- Middle plate of a small diaphragm pump: air chamber on one face, valve seats on the other.
- Datum: the face towards the diaphragm is Z0, centred on the pump's axis.
- Bracket: 20 x 20, bore Ø14, takes four 2.2 screws on a 15 mm square; they pass through this plate.
- Diaphragm: rim Ø17, 1.0 thick. Its Ø7 centre clamp reaches Z2.9 at the end of the stroke.
- Valve sheet on the far face: rubber, 11 x 17 x 1.0, corners R4, with a round notch Ø2.2 in its edge, centred at X5.8. Flaps at Y-3.4 (inlet, opens towards this plate) and Y3.4 (outlet, seats on it). Their windows are 5.6 long in X.
- Port cover over the sheet: hole Ø2.1, 1.6 deep, at X5.8.
- Rubber should be squeezed 10 to 25% and have room to spread.
- Up to 60 kPa, 75 strokes a second; dead space costs suction.
- 20,000 a year.

Leaks and dead space decide this plate. Glass-filled PBT keeps its sealing faces flat under the screws, and one moulding holds both faces true to each other.

The chamber is a shallow cone 3.3 deep, so the clamp clears its floor by only 0.4. A recess 0.8 deep round the mouth squeezes the diaphragm's 1.0 mm rim by 20%.

The valve sheet lies in a second 0.8 recess, 12 x 18, with 0.5 at each side to spread into. Round corners centre it. Two 1.6 mm ports lead through. At the inlet, a pocket 0.9 deep lets the flap open. It is exactly as long as the sheet's window, so the flap's root stays clamped.

A Ø1.9 dowel rises through the sheet's notch and 1.2 into the cover, so neither can be fitted the wrong way round. The plate is 6.5 thick, and slots 4 deep core out its flanks.

The part in OpenSCAD (millimetres):

```openscad
// Chamber plate.

$fn = 96;

DRAFT = 0.6;
CLEAR = 2.4;
BORE = 14;
STACK = 20;
STACK_SCREWS = 15;
PLATE_T = 6.5;
RUBBER_GAP = 0.8;
RUBBER_D = 17;
SHEET_W = 11;
PORT_Y = 3.4;
FLAP_L = 2.8;
DOWEL_D = 2;
DOWEL_X = 5.8;
// the squeezed valve sheet spreads into this room, and the recess's corners centre it
SHEET_ROOM = 0.5;
RECESS_R = 5.4;

seat = PLATE_T - RUBBER_GAP;
eps = 0.01;

module rounded_rectangle(x, y, r) {
    offset(r) square([x - 2 * r, y - 2 * r], center = true);
}

module stack_plate(thickness, hole) {
    r = 2.4;
    difference() {
        hull()
            for (x = [-1, 1], y = [-1, 1])
                translate([x * (STACK / 2 - r), y * (STACK / 2 - r), 0])
                    cylinder(h = thickness, r1 = r, r2 = r - thickness * tan(DRAFT));
        for (x = [-1, 1], y = [-1, 1])
            translate([x * STACK_SCREWS / 2, y * STACK_SCREWS / 2, -eps])
                cylinder(h = thickness + 2 * eps, d = hole);
    }
}

// As long as the sheet's window, so that the flap's root is clamped flat.
module flap_pocket(y, face, depth) {
    translate([0, y, face - depth])
        linear_extrude(depth + eps)
            rounded_rectangle(2 * FLAP_L, 4.6, 1.5);
}

// A slot along Y that narrows downwards from the face.
module flank_slot(length, width, face, depth) {
    hull()
        for (y = [-1, 1])
            translate([0, y * (length - width) / 2, face - depth])
                cylinder(h = depth + eps,
                         r1 = width / 2 - depth * tan(DRAFT),
                         r2 = width / 2 + eps * tan(DRAFT));
}

difference() {
    stack_plate(PLATE_T, CLEAR);
    rotate_extrude()
        polygon([
            [0, -eps], [RUBBER_D / 2 + 0.1, -eps], [RUBBER_D / 2 + 0.1, RUBBER_GAP],
            [BORE / 2, RUBBER_GAP], [6, 2], [3.8, 3.3], [0, 3.3]
        ]);
    translate([0, 0, seat])
        linear_extrude(RUBBER_GAP + eps)
            rounded_rectangle(SHEET_W + 2 * SHEET_ROOM, RUBBER_D + 2 * SHEET_ROOM, RECESS_R);
    flap_pocket(-PORT_Y, seat, 0.9);  // the inlet flap opens into this
    for (y = [-PORT_Y, PORT_Y])
        translate([0, y, -eps])
            cylinder(h = PLATE_T + 2 * eps, r = 0.8);
    for (x = [-1, 1])  // cores out the flanks
        translate([x * (STACK + SHEET_W) / 4, 0, 0])
            flank_slot(9.5, 1.6, PLATE_T, 4);
}

// keys the valve sheet and the cover
translate([DOWEL_X, 0, seat - eps])
    cylinder(h = RUBBER_GAP + 1.2 + eps, r = DOWEL_D / 2 - 0.05);
```
